- Clamps the bearings of a small motor onto its shaft and carries the magnet that an angle sensor reads.
- Datum: rear face of the rear bearing's inner ring, 6.8 mm across. The outer ring, from 9.6 mm outward, stands still at the same height, and so does the shield between the rings, 0.15 mm lower.
- The shaft ends 0.5 mm below the datum and has an M3 thread 5.8 mm deep.
- Required clamping force: 500 N, from 0.3 N m.
- Sensing magnet: disc, 6 × 2.5 mm, on the axis. The sensor's face lies 5 mm above the datum and wants about 1 mm of air.
- A fixed bore, 11 mm across, surrounds the part; tools reach it only from above.
- The part must not disturb the magnet's field. Up to 1,800 rpm.
- One per motor, 3,000 a year.

A steel part would draw the sensing magnet's field aside, so this one is brass C360, turned and threaded from rod.

A boss 6.8 mm across and 0.5 mm high presses on the inner ring alone and holds the 8.5 mm body clear of the standing shield. The top lies 4 mm above the ring. Its cup, 6.04 mm across and 2.5 mm deep, holds the magnet flush with the top, which leaves the sensor its 1 mm of air. The cup wall is 1.2 mm.

The M3 stud is 5 mm long. A 2.3 mm relief over the first 1.3 mm lets the boss seat fully. That neck is the weakest section: 500 / 4.15 = 120 MPa in tension, plus about 60 MPa of shear while tightening, if half the torque reaches it.

A slot 1.6 mm wide and 1 mm deep crosses the top. It takes a flat driver at assembly, and a forked one once the magnet is glued in.

CAD program (build123d, mm):

```python
"""Collar. Screws into the shaft with 0.3 N m, clamps the inner rings and holds the sensing magnet; z = 0 lies on the rear inner ring."""

from build123d import *

LEAD_IN = 0.3
GLUE = 0.04  # play on the diameter of a bonded seat
M3 = 3
MOUTH = 0.15  # chamfer at the body's lower edge
INNER_RING_D = 6.8
COLLAR_D, COLLAR_H, COLLAR_SLOT_W, COLLAR_SLOT_H = 8.5, 4, 1.6, 1
STUD_L, RELIEF_D, RELIEF_W = 5, 2.3, 1.3
SENSE_D, SENSE_H = 6, 2.5  # magnetised across its diameter
BOSS_H = 0.5  # the collar bears on the inner ring only
UNDER_FACE = (Align.CENTER, Align.CENTER, Align.MAX)


def half_section(points):
    """A turned outline, given as (radius, z)."""
    with BuildSketch(Plane.XZ) as section:
        with BuildLine():
            Polyline(*points, close=True)
        make_face()
    return section.sketch


r, cup, floor = COLLAR_D / 2, (SENSE_D + GLUE) / 2, COLLAR_H - SENSE_H
with BuildPart() as collar:
    revolve(half_section([
        (0, -STUD_L), (RELIEF_D / 2, -STUD_L), (M3 / 2, (M3 - RELIEF_D) / 2 - STUD_L), (M3 / 2, -RELIEF_W), (RELIEF_D / 2, -RELIEF_W),
        (RELIEF_D / 2, 0), (INNER_RING_D / 2, 0), (INNER_RING_D / 2, BOSS_H), (r - MOUTH, BOSS_H), (r, BOSS_H + MOUTH), (r, COLLAR_H),
        (cup + LEAD_IN, COLLAR_H), (cup, COLLAR_H - LEAD_IN), (cup, floor), (0, floor)]), Axis.Z)
    with Locations((0, 0, COLLAR_H)):  # slot for a flat driver, or a forked one once the magnet is in
        Box(COLLAR_D + 1, COLLAR_SLOT_W, COLLAR_SLOT_H, align=UNDER_FACE, mode=Mode.SUBTRACT)

result = collar.part
```
